Operators change solder reels every day and need something at the spindle's end that they can undo with two fingers.

- Spindle: 17 mm across, horizontal, ending in a flat shoulder. An M8 stud stands 11 mm out of it, with the first 2.5 mm relieved.
- Reel: bore 17.5 mm, 1 kg, shorter than the spindle. The machine's starts push it along the axis with about 5 N. It must not wander off, and must not be pinched.
- A new reel should need no tool.
- 300 a year; as cheap as possible.

A plain knurled nut is the cheapest answer: turned, knurled and tapped M8 from 6061-T6 bar, then parted off.

It tightens against the spindle's shoulder, so the reel behind it stays free to turn. At 13 mm long it covers the 11 mm stud with 2 mm to spare and gives two fingers enough to hold. The thread runs right through, which is simpler to tap than a blind hole, and 8.5 mm of it engages. Both outer edges are chamfered 0.8 mm for the hand.

The diameter is the weak spot. At 18 mm the nut overlaps the hanging reel's bore by only 0.5 mm at the top, on the slope of its chamfer, and not at all below. Whether that holds against 5 N is to be tested; a reel with a worn or wider bore needs a loose washer behind the nut.

The part in OpenSCAD (millimetres):

```openscad
// Spool retainer.

$fn = 96;

RETAINER_D = 18;
RETAINER_L = 13;

// A ring with its outer edges broken.
module ring(outer, bore, height, edge = 0.3) {
    rotate_extrude()
        polygon([
            [bore / 2, 0],
            [outer / 2 - edge, 0],
            [outer / 2, edge],
            [outer / 2, height - edge],
            [outer / 2 - edge, height],
            [bore / 2, height]
        ]);
}

// knurled on the lathe
ring(RETAINER_D, 8, RETAINER_L, 0.8);
```
